A floor robot of up to 800 g is driven by two small wheels on one solid axle, 28 mm apart. The axle's mount swivels, so the wheels are often scrubbed round on the spot. Each wheel needs a tyre.

- Wheel: rim 13.4 mm in diameter and 4.5 mm wide. Six equally spaced dogs in its middle plane stand 0.6 mm proud, 2.5 mm wide along the rim and 1.6 mm across it.
- The axle runs 9.5 mm above the floor.
- Load: 1.8 N on each tyre. It must grip smooth hard floors, and skid when the robot is blocked.
- The mount's side is 1.25 mm from the wheel's inner face.
- Fitted by hand, without adhesive.
- 400,000 a year.

Grip on smooth floors asks for something soft, and fitting by hand for something that stretches. TPE does both and can be injection moulded, then stripped off the core that forms its inside.

The axle's height sets the outside at 19 mm. The tread is crowned: it falls by 1.3 mm to each edge, so it touches the floor on a narrow band. A flat tread would scrub over its full 4.5 mm whenever the mount swivels.

The bore is 13.1 mm, 0.3 mm less than the rim, so the tyre sits with about 2 per cent of stretch. That alone wouldn't hold it when the wheel skids. Six pockets take the dogs, which carry the torque and keep the tyre from walking sideways. Over the dogs 2.2 mm of material remain at the crown. The tyre is as wide as the rim, so it keeps the whole gap to the mount.

CAD program (build123d, mm):

```python
"""Tyre."""

from build123d import *

WHEEL_D = 19
WHEEL_W = 4.5
TYRE_CROWN = 1.3
WHEEL_RIM_D = 13.4
TYRE_STRETCH = 0.3
DOGS = 6
DOG_H = 0.6
DOG_W = 2.5
DOG_T = 1.6


def dogs():
    """The dogs on a drive wheel's rim, which key and hold its tyre."""
    with BuildPart() as ring:
        with PolarLocations(WHEEL_RIM_D / 2, DOGS):
            Box(2 * DOG_H, DOG_W, DOG_T)
    return ring.part


inside, edge, side = (WHEEL_RIM_D - TYRE_STRETCH) / 2, WHEEL_D / 2 - TYRE_CROWN, WHEEL_W / 2
with BuildPart() as tyre:
    with BuildSketch(Plane.XZ):
        with BuildLine():
            tread = ThreePointArc((edge, -side), (WHEEL_D / 2, 0), (edge, side))
            Polyline(tread @ 1, (inside, side), (inside, -side), tread @ 0)
        make_face()
    revolve(axis=Axis.Z)
    add(dogs(), mode=Mode.SUBTRACT)

result = tyre.part
```
